A camera lift on a pipe crawler is a parallelogram of four links, two on each side. This one is the front link of a side; it keeps the camera's carrier level while the lift swings from 1° to 54° above horizontal.

- Pivots: shoulder bolts with 7.95 mm shanks, 208 mm apart.
- At both pivots the link runs in a 4.4 mm gap between a 12 mm sleeve and a 14 mm bolt head.
- Load: up to 100 N along the line of the pivots, pull or push, from the overhanging head.
- It hangs in the open in sewage, is hosed down, and gets knocked when the crawler is lowered.
- Slow movement, about 3° a second.
- 300 a year.

Flat 4 mm plate fills the 4.4 mm gap with 0.2 mm of play on each side. Stainless 304 needs no coating, which the bolts would rub through. The outline is laser-cut, which costs no tool at 300 a year. The two 8 mm holes are then reamed, because play there tips the camera.

The ends are 7 mm in radius and leave 3 mm of metal round each hole. Between them the link is 13 mm wide, its middle standing 4.5 mm off the line of the holes, with rounded knees.

The working load is small; knocks and sideways stiffness decide the section. Pushed end to end, it buckles sideways at π² × 193,000 × 69 / 208² = 3.0 kN, thirty times the load. It has no bends and no right or left hand, so one drawing serves both sides.

The model, in CadQuery:

```python
"""Front link. Drawn along -x, with its back toward +y."""

from math import acos, atan2, cos, degrees, hypot, radians, sin
import cadquery as cq

LINK_L = 208
LINK_T = 4
LINK_END_R = 7
PIVOT_D = 8
FRONT_LINK_EDGES, FRONT_LINK_KNEES = (-2, 11), (22, 175)


def polar(r, angle, centre=(0, 0)):
    return centre[0] + r * cos(radians(angle)), centre[1] + r * sin(radians(angle))


def belt(*circles):
    """The outline round circles (a, b, radius) taken anticlockwise; a negative radius is a hollow corner."""
    lines = []
    for (a0, b0, r0), (a1, b1, r1) in zip(circles, circles[1:] + circles[:1]):
        angle = degrees(atan2(b1 - b0, a1 - a0) - acos((r0 - r1) / hypot(a1 - a0, b1 - b0)))
        lines.append((polar(r0, angle, (a0, b0)), polar(r1, angle, (a1, b1)), angle))
    outline = cq.Workplane("XY").moveTo(*lines[-1][1])
    for (a, b, r), before, line in zip(circles, lines[-1:] + lines, lines):
        turn = (line[2] - before[2]) % 360 - 360 * (r < 0)
        outline = outline.threePointArc(polar(r, before[2] + turn / 2, (a, b)), line[0]).lineTo(*line[1])
    return outline.close()


(belly, back), (low, high) = FRONT_LINK_EDGES, FRONT_LINK_KNEES
result = (
    belt((0, 0, LINK_END_R), (-low, back - 12, 12), (-high, back - 12, 12), (-LINK_L, 0, LINK_END_R),
         (-high, belly - 30, -30), (-low, belly - 30, -30))
    .extrude(LINK_T)
    .faces(">Z")
    .workplane(origin=(0, 0, 0))
    .pushPoints([(0, 0), (-LINK_L, 0)])
    .hole(PIVOT_D)
)
```
